This frame joins a robot's wrist to the parts that carry a 53 g, 200 mm wafer. Datum: wafer centre, in the guides' seat plane; wrist at −90°.

- Wrist, above: round 40 mm face; 5 mm dowel at radius 152.4; four No. 10 screws on a 15.7 mm square.
- Five guides, 4.8 mm wide, at −90, ±30, 150 and 210°: seated from radius 101 to 113; M2 × 6 screws at radius 110 through 1.6 mm straps; heels 3 mm deep, 1.6 mm thick, against flats at radius 113.
- Three pins at −90, 30 and 150°, radius 91.3: M2, 4.2 mm long, seats 3.8 mm below datum, 0.17 N each.
- Jig notches: 7 mm half-rounds at radius 114, 0 and 180°.
- Wafer's underside: 0.2 mm above datum.
- Mouth towards +90°: 135 mm. Keep outside radius 80.
- Limits: 10 mm deep, 95 g, 0.3 mm sag.
- Vacuum, 100 °C; 150 a year.

The mouth rules out a closed ring, so the frame is an open hoop of 240°. Sag and mass then call for a thin, deep rib: 8 mm deep, tapering from about 5 mm wide at the tang to 1.9 mm at the tips, where the load is least. In aluminium 6061-T6 its 29 cm³ weighs about 79 g.

It is milled from 3/8 inch plate and hard anodised. Outline blends of 3.2 mm and more suit the cutter.

The inside radius of 108 mm keeps the rib beside the wafer. Only three fingers, 3.5 mm wide, reach under it. They are cut down to 3.9 mm, with 4.2 mm pads for the pins, which leaves 4.0 mm of air above the pads. The mouth between them is 152 mm.

Lugs carry the outer flats. At −90° the near wall of a 25 × 19.5 mm window does that job, and the window saves 10 g. Guide threads are 5.6 mm deep and drilled through, so they trap no gas.

The model, in FreeCAD:

```python
"""Hoop, wafer side up. Origin on the wafer's axis at the hoop's back, 8 mm below the guides' seat plane."""

import FreeCAD as App
import Part
from FreeCAD import Vector
from math import cos, hypot, radians, sin, tan

TANG_A, TAB_A, EAR_A, TIP_A = -90, -30, 0, 30
FINGER_ANGLES = (TANG_A, TIP_A, 180 - TIP_A)
GUIDE_ANGLES = (TANG_A, TAB_A, 180 - TAB_A, TIP_A, 180 - TIP_A)
SCREW_R, PIN_R = 110, 91.3
THREAD_D, THREAD_PITCH = 2, 0.4  # M2
TAP_DRILL_D = THREAD_D - THREAD_PITCH
HOOP_T, INNER_R = 8, 108
ROOT_R = INNER_R + 1  # inside the rib, where all that joins it starts
RIB_W = (5.4, 4.2, 2.9, 2.4, 1.9)  # at even steps from tang to tip
BLEND_R, EDGE_BREAK = 6, 0.2
FINGER_W, FINGER_T, FINGER_TIP_R = 3.5, 3.9, 88.8
PAD_T, PAD_END_R = 4.2, 94.7
TAB_TIP_R, TAB_CORNER_R = 101, 0.5
FLAT_R, FLAT_W, FLANK_A = 113, 5, 30  # the flats that the guides' heels hook over
BOSS_BLEND_R = 3.2
HEAD_SIDE, HEAD_R, NECK_R = 3, 107.2, 104
TAP_DEPTH = 5.6  # for the guide screws
EAR_R, EARS_W, NOTCH_D = 114, 10, 7
TANG_W, TANG_BLEND_R = 41.2, 22
WINDOW_W, WINDOW_L = 25, 19.5
WRIST_R, BOLT_PITCH, BOLT_D, DOWEL_D = 152.4, 15.7, 5.1, 5
CBORE_D, CBORE_DEPTH, CBORE_CORNER_R = 10.4, 2, 0.75

Z = Vector(0, 0, 1)


def polar(radius, angle):
    return Vector(radius * cos(radians(angle)), radius * sin(radians(angle)), 0)


SCREW_HOLES = [polar(SCREW_R, angle) for angle in GUIDE_ANGLES]
PIN_HOLES = [polar(PIN_R, angle) for angle in FINGER_ANGLES]


def lug(radius, width):
    """Corners of a lug on the rib's outside, its flat at that radius."""
    foot = width / 2 + (radius - ROOT_R) * tan(radians(FLANK_A))
    return (ROOT_R, -foot), (radius, -width / 2), (radius, width / 2), (ROOT_R, foot)


def spoke(radius):
    """Corners of a finger or tab that reaches in to that radius."""
    side = FINGER_W / 2
    return (radius, -side), (ROOT_R, -side), (ROOT_R, side), (radius, side)


def plate(wire):
    """A closed outline at the hoop's full thickness."""
    return Part.Face(wire).extrude(Z * HOOP_T)


def polygon_plate(outline, angle):
    """A plate with these corners, turned to that angle."""
    points = [Vector(x, y, 0) for x, y in outline]
    return plate(Part.makePolygon(points + points[:1])).rotated(Vector(), Z, angle)


def corners(solid, inner, outer, angle=0, within=180):
    """A plate's upright edges between two radii, near an angle or its mirror image."""
    found = []
    for edge in solid.Edges:
        c = edge.CenterOfMass
        if (edge.BoundBox.ZLength > HOOP_T / 2 and inner - 0.1 < hypot(c.x, c.y) < outer + 0.1
                and Vector(abs(c.x), c.y, 0).getAngle(polar(1, angle)) < radians(within)):
            found.append(edge)
    return found


def hoop_plan():
    """The hoop's outline and window."""
    step = (TIP_A - TANG_A) / (len(RIB_W) - 1)
    rim = [polar(INNER_R + width, TANG_A + k * step) for k, width in enumerate(RIB_W)]
    # One arm: tapering rib, tab and boss, notched ears, head and finger
    inner = [polar(INNER_R, angle) for angle in (TIP_A, TAB_A, TANG_A)]
    rib = plate(Part.Wire([
        Part.Arc(*rim[:3]).toShape(),
        Part.Arc(*rim[2:]).toShape(),
        Part.makeLine(rim[-1], inner[0]),
        Part.Arc(*inner).toShape(),
        Part.makeLine(inner[-1], rim[0]),
    ]))
    finger, tab = spoke(FINGER_TIP_R), spoke(TAB_TIP_R)
    boss = lug(FLAT_R, FLAT_W)
    head = (FLAT_R, HEAD_SIDE), (HEAD_R, HEAD_SIDE), (NECK_R, FINGER_W / 2)
    arm = rib.multiFuse([
        polygon_plate(tab[:2] + boss + tab[2:], TAB_A),
        polygon_plate(lug(EAR_R, EARS_W), EAR_A),
        polygon_plate(finger[:2] + boss[:2] + head + finger[3:], TIP_A),
    ]).removeSplitter()
    arm = arm.cut(Part.makeCylinder(NOTCH_D / 2, HOOP_T, polar(EAR_R, EAR_A)))
    # Middle finger and tang
    side = TANG_W / 2
    sides = [Vector(side, -WRIST_R, 0), Vector(side, -ROOT_R, 0),
             Vector(-side, -ROOT_R, 0), Vector(-side, -WRIST_R, 0)]
    end = Part.Arc(sides[-1], Vector(0, -WRIST_R - side, 0), sides[0]).toShape()
    tang = plate(Part.Wire([Part.makePolygon(sides), end]))
    plan = arm.multiFuse([
        arm.mirror(Vector(), Vector(1, 0, 0)),
        polygon_plate(finger, TANG_A),
        tang,
    ]).removeSplitter()
    # Blends
    plan = plan.makeFillet(TANG_BLEND_R, [e for e in corners(plan, INNER_R, EAR_R)
                                          if abs(abs(e.CenterOfMass.x) - side) < 0.001])
    plan = plan.makeFillet(BLEND_R, corners(plan, INNER_R, INNER_R) + corners(plan, NECK_R, NECK_R))
    for angle, radius in ((TAB_A, BOSS_BLEND_R), (EAR_A, BLEND_R), (TIP_A, BOSS_BLEND_R)):
        plan = plan.makeFillet(radius, corners(plan, INNER_R + 1, FLAT_R - 1, angle, 5))
    plan = plan.makeFillet(TAB_CORNER_R, corners(plan, TAB_TIP_R, TAB_TIP_R, TAB_A, 5))
    window = Part.makeBox(WINDOW_W, WINDOW_L, HOOP_T, Vector(-WINDOW_W / 2, -FLAT_R - WINDOW_L, 0))
    window = window.makeFillet(BLEND_R, [e for e in window.Edges if e.BoundBox.ZLength > HOOP_T / 2])
    return plan.cut(window)


hoop = hoop_plan()

# Wrist holes, counterbored from the back
wrist_holes = [Part.makeCylinder(DOWEL_D / 2, HOOP_T, Vector(0, -WRIST_R, 0))]
for x in (-BOLT_PITCH / 2, BOLT_PITCH / 2):
    for y in (-BOLT_PITCH / 2, BOLT_PITCH / 2):
        center = Vector(x, y - WRIST_R, 0)
        cbore = Part.makeCylinder(CBORE_D / 2, CBORE_DEPTH, center)
        cbore = cbore.makeFillet(CBORE_CORNER_R, [e for e in cbore.Edges
                                                  if e.CenterOfMass.z > CBORE_DEPTH - 0.01])
        wrist_holes.append(cbore.fuse(Part.makeCylinder(BOLT_D / 2, HOOP_T, center)))
hoop = hoop.cut(wrist_holes)
hoop = hoop.makeChamfer(EDGE_BREAK, [e for e in hoop.Edges
                                     if abs(e.CenterOfMass.z - HOOP_T / 2) > HOOP_T / 2 - 0.01])

# Fingers stepped down clear of the wafer, each with a pad for its pin
for level, start in ((PAD_T, FINGER_TIP_R - 1), (FINGER_T, PAD_END_R)):
    step = Part.makeBox(TAB_TIP_R - start, 2 * FINGER_W, HOOP_T, Vector(start, -FINGER_W, level))
    hoop = hoop.cut([step.rotated(Vector(), Z, angle) for angle in FINGER_ANGLES])

# M2, all open to the back so that no gas is trapped
for point in SCREW_HOLES:
    thread = Part.makeCylinder(THREAD_D / 2, TAP_DEPTH, point + Z * (HOOP_T - TAP_DEPTH))
    hoop = hoop.cut(thread.fuse(Part.makeCylinder(TAP_DRILL_D / 2, HOOP_T, point)))
hoop = hoop.cut([Part.makeCylinder(THREAD_D / 2, HOOP_T, point) for point in PIN_HOLES])

result = hoop
Part.show(result)
```
